Three fusible conductors in parallel carry the current of a 12 kV, 40 A fuse link and must melt into many short arcs on a fault. This brief is for one of them; 90,000 a year are needed.

- It is wound on a ceramic core with a rib every 60°. Grooves in the ribs are 5 mm wide, with floors at 13 mm radius, on a helix of 35 mm lead.
- Its ends are welded onto copper collars 26 mm across, which begin 124 mm either side of the middle and offer 12.8 mm of straight length.
- Sand fills all the space round it, out to a 39 mm bore, and must stay at least 5 mm thick.
- It carries a third of the current. The three together may lose 35 W.
- It must withstand a 17 kV peak after melting, at under 30 V/mm.
- A tin drop 1.6 mm across is melted onto it, centred 2 mm along the strip from its middle.
- It works for 20 years at up to 180 °C.

Long life at 180 °C with a repeatable melting point calls for fine silver. Flat wire, 2.4 × 0.125 mm, is perforated as it leaves the reel and wound directly on the core, so no loose spiral is ever handled.

Seven and a half turns make about 669 mm of strip. Of this, 632 mm lies between the collars, so 17 kV gives 27 V/mm.

A 1.6 mm hole sits midway between each pair of ribs, where sand surrounds it. The 43 holes start 43 arcs in series. Each leaves 2.4 − 1.6 = 0.8 mm of width, a section of 0.1 mm². The 60° span at each end has no hole and lies wholly on its collar for welding.

With the necks, one strip has about 40 milliohms cold. At 13.3 A it loses 7 W, so the three lose 21 W. At 180 °C silver resists 1.6 times as much and they lose about 34 W, 1 W less than allowed. This sets the thickness: a 0.1 mm strip with 1.4 mm holes has the same section at its necks but about 46 milliohms cold, and three of them would lose about 40 W at 180 °C, 5 W too much. The strip's width also gives the tin drop a seat.

The model, in build123d:

```python
"""Element."""

from math import atan2, cos, pi
from build123d import *

ribs = 6
strip_w = 2.4
strip_t = 0.125
neck_hole = 1.6
wind_r, lead, half_spans = 13, 35, 22  # wound on the core; round, not straight from rib to rib
rib_angle = 360 / ribs
slope = atan2(lead, 2 * pi * (wind_r + strip_t / 2))


def on_helix(angle):
    """The place that a strip reaches after this angle from the middle of the core."""
    return Pos(Z=lead * angle / 360) * Rot(Z=angle)


with BuildPart() as plain:
    with BuildSketch(Plane.XZ):
        with Locations((wind_r + strip_t / 2, 0)):
            Rectangle(strip_t, strip_w / cos(slope))
    sweep(path=Edge.make_helix(lead, lead / ribs, wind_r), is_frenet=True)
with BuildPart() as necked:
    add(plain.part)
    with Locations(on_helix(rib_angle / 2) * Pos(wind_r) * Rot(Y=90)):
        Hole(neck_hole / 2)
spans = [on_helix((k - 0.5) * rib_angle) for k in range(-half_spans, half_spans + 1)]
with BuildPart() as element:
    with Locations(spans[1:-1]):
        add(necked.part)
    with Locations(spans[0], spans[-1]):  # the ends lie on the collars
        add(plain.part)

result = element.part
```
